- Job: slow the sloshing in a slope machine's fuel and oil tanks, and keep returning oil from running straight to the outlet.
- Datum: the inner face of the tank's flat steel back plate, at mid-height. The baffle stands square to this plate and is carried by it alone.
- The tank's outer wall is 116 mm from the datum. Floor and lid are 207 mm below and above it.
- Oil returns enter 330 and 360 mm behind the baffle and the outlet is 150 mm in front. Up to 50 L/min must pass.
- A level probe hangs 25 mm in front of the baffle.
- The outer wall is fitted after the baffle.
- Load: about 25 kg of liquid thrown against it at 1 g, or 250 N.
- Environment: diesel or hydraulic oil, inside a sealed tank.
- Needed: 500 a year, two per machine.

Liquid has to be slowed here, not stopped, so a plain plate with openings is enough. I cut it from 2 mm DC01 sheet, 105 × 340 mm, and weld one long edge to the back plate.

That leaves 11 mm to the outer wall and 37 mm at floor and lid. The wall can then go on without touching the baffle, and the tank drains and vents past it.

Three 40 mm holes add 3,770 mm² of passage. Even if all 50 L/min went through them, the oil would move at only 0.22 m/s.

The slosh load bends the plate as a cantilever: 250 N × 52 mm over a section modulus of 340 × 2² / 6 = 227 mm³ gives about 58 MPa at the weld. DC01 bears that without a fold or rib. The corners are rounded to 3 mm. A flat part needs only the laser.

The model, in build123d:

```python
"""Tank baffle."""

from math import acos, sin, tan
from build123d import *

TANK_T = 2


def rounded_path(points, r, closed=False):
    """Straights through the points, joined by arcs."""
    points = [Vector(*p) for p in points]
    corners = range(len(points)) if closed else range(1, len(points) - 1)
    arcs = []
    for k in corners:
        at = points[k]
        a, b = (points[k - 1] - at).normalized(), (points[(k + 1) % len(points)] - at).normalized()
        half = acos(a.dot(b)) / 2
        arcs.append((at + a * (r / tan(half)), at + (a + b).normalized() * (r / sin(half) - r), at + b * (r / tan(half))))
    edges, last = [], arcs[-1][2] if closed else points[0]
    for arc in arcs:
        edges += [Edge.make_line(last, arc[0]), Edge.make_three_point_arc(*arc)]
        last = arc[2]
    return Wire(edges if closed else [*edges, Edge.make_line(last, points[-1])])


def outline(points, r=0, mode=Mode.ADD):
    """A polygon in the open sketch, its corners rounded to r."""
    if sum(a[0] * b[1] - a[1] * b[0] for a, b in zip(points, [*points[1:], points[0]])) < 0:
        points = points[::-1]
    add(Face(rounded_path(points, r, True) if r else Wire.make_polygon(points)), mode=mode)


def corners(u0, u1, v0, v1):
    return [(u0, v0), (u1, v0), (u1, v1), (u0, v1)]


def holes(d, places):
    with Locations(*places):
        Circle(d / 2, mode=Mode.SUBTRACT)


with BuildPart() as baffle:
    with BuildSketch(Plane.XZ):
        outline(corners(0, 105, -170, 170), 3)
        holes(40, [(55, z) for z in (-110, 0, 110)])
    extrude(amount=TANK_T / 2, both=True)

result = baffle.part
```
